To park the blades, a wiper gearbox must connect two sliding contacts once in each turn of its worm wheel. This part is the conductor on the wheel.

- Two sprung fingers, each 4 mm wide, press on the wheel's flat top face at radii of 13 and 19.5 mm. The inner one must touch the conductor always, the outer one only round the park position, for 25 to 35° of turn.
- The wheel's shaft carries the crank that drives the blades. Seen from above, with the wheel's axis as origin, both fingers touch the wheel close to the gearbox's +y axis (at x = −1.5 mm), and the crank parks 5° anticlockwise of its +x axis.
- The wheel is acetal. Its top face is free out to a radius of 23.5 mm, and its web can give up 1 mm of depth.
- The fingers must pass between plastic and metal without a step. Nothing may stand above the face beyond a radius of 10 mm.
- Greased, −30 to +80 °C, 1 million turns.
- Volume: 100,000 a year.

The shape follows from the two radii. A disc of 16 mm radius lies under the inner finger, which covers 11 to 15 mm. It stops 1.5 mm short of the outer finger's inner edge. One tab reaches out to 22.5 mm, past that finger's far edge at 21.5 mm. The tab has parallel sides 9.4 mm apart, so the finger, whose inner edge runs at 17.5 mm, makes contact over about 31°.

The part is blanked from 0.5 mm brass C260, which conducts well, slides well under bronze and doesn't rust. It needs no bends. At 0.5 mm it lies flush in a shallow recess of the wheel, and the recess's outline sets its angle.

Three 2.65 mm holes at a radius of 7 mm pass 2.4 mm plastic pegs that are staked over. The play means that the pegs only hold the track down and don't fight the recess. Their heads stay inside the inner finger's path.

CAD program (FreeCAD, mm):

```python
"""Park track, seen from above. The origin is on the wheel's axis at the floor of the recess, 0.5 mm under the wheel's top face; +x points along the crank and turns with it."""

from math import cos, radians, sin

import FreeCAD as App
import Part
from FreeCAD import Vector

PARK_ANGLE = 5
TRACK_T, TRACK_R, SECTOR_R, SECTOR_ANGLE, TRACK_PEG_R = 0.5, 16, 22.5, 24, 7
TRACK_HOLE_D = 2.65  # the recess in the wheel places the track, and the pegs only hold it down

# The tab that meets the outer finger when the crank stands at PARK_ANGLE, in degrees from the gearbox's x axis.
half = SECTOR_R * sin(radians(SECTOR_ANGLE / 2))
sector = Part.makeBox(SECTOR_R, 2 * half, TRACK_T, Vector(0, -half, 0))
upright = [e for e in sector.Edges if abs(e.tangentAt(e.FirstParameter).z) > 0.99]
sector = sector.makeFillet(1, upright)
sector.rotate(Vector(0, 0, 0), Vector(0, 0, 1), 90 - PARK_ANGLE)

holes = [
    Part.makeCylinder(
        TRACK_HOLE_D / 2,
        TRACK_T + 2,
        Vector(TRACK_PEG_R * cos(radians(a)), TRACK_PEG_R * sin(radians(a)), -1),
    )
    for a in (0, 120, 240)
]
track = Part.makeCylinder(TRACK_R, TRACK_T).fuse(sector).removeSplitter().cut(holes)

result = track
Part.show(result)
```
